- Plain bearing for the hips, knees and ankles of a walking machine.
- Pressed into a tube 15 mm thick with thin walls (1.2 or 1.5 mm), through 10 mm holes reamed in both walls.
- Runs on a hard-anodised pin of 7.93 mm. On one side the pin's 12 mm collar, or a loose ring of the same diameter, ends 1.1 mm from the tube. On the other, a spacer ring or screw flange of about 12 mm starts 0.6 mm from the tube, and must not rub on its paint.
- Load up to 280 N and a tilting moment up to 6 N m, swinging through no more than about 85°, slowly, with grease.
- 32 a year, all for one machine.

Slow swinging under a light load suits a greased plain bearing. 280 N on 8 × 16.5 mm is about 2 MPa, low for phosphor bronze on a hard coat. The moment weighs more: if the bore takes all 6 N m, it adds 6 × 6000 / (8 × 16.5²), or about 17 MPa, at the ends. The peak of about 19 MPa is still under the 25 MPa or more that phosphor bronze bears when it swings slowly in grease.

One bush spans the whole tube instead of one in each wall, so its bore stays straight and both thin walls hold it. The body is 10.03 mm, a 0.03 mm press fit, with a chamfer to start it.

A 14 mm flange, 1 mm thick, fills the gap to the collar or ring and leaves 0.1 mm of end play on that side. The other end stands 0.5 mm out of the tube, so the ring or screw runs on bronze and not on paint, with another 0.1 mm of play.

It is turned from bar, and the 8 mm bore is reamed. Pressing in closes the bore slightly, which leaves about 0.05 mm of running play.

The part in build123d (millimetres):

```python
"""Bush."""

from collections import namedtuple
from build123d import *

TUBE = 15
LEAD_IN = 0.3
Pivot = namedtuple("Pivot", "d collar bush flange thread pitch screw")
LIGHT = Pivot(d=8, collar=12, bush=10, flange=14, thread=5, pitch=0.8, screw=10)  # hips, knees and ankles: 280 N and 6 N m
GRIP = 0.03
BUSH_FLANGE = 1
BUSH_PROUD = 0.5


def turned(outside, inside=None):
    with BuildSketch(Plane.XZ) as half:
        with BuildLine():
            Polyline(*outside, *(inside or [(0, outside[0][1]), (0, outside[-1][1])])[::-1], close=True)
        make_face()
    revolve(half.sketch, Axis.Z)


def band(d, z0, z1, start=0.0, end=0.0):
    """A stretch of one diameter, with chamfers at its ends; negative ones open a bore."""
    r = d / 2
    return [(r - start, z0)] * bool(start) + [(r, z0 + abs(start)), (r, z1 - abs(end))] + [(r - end, z1)] * bool(end)


def bore(d, z0, z1):
    return band(d, z0, z1, -LEAD_IN, -LEAD_IN)


def bush_outline(pivot):
    return band(pivot.flange, -BUSH_FLANGE, 0) + band(pivot.bush + GRIP, 0, TUBE + BUSH_PROUD, end=LEAD_IN), bore(pivot.d, -BUSH_FLANGE, TUBE + BUSH_PROUD)


BUSH = bush_outline(LIGHT)
outlines = BUSH

with BuildPart() as piece:
    turned(*outlines)

result = piece.part
```
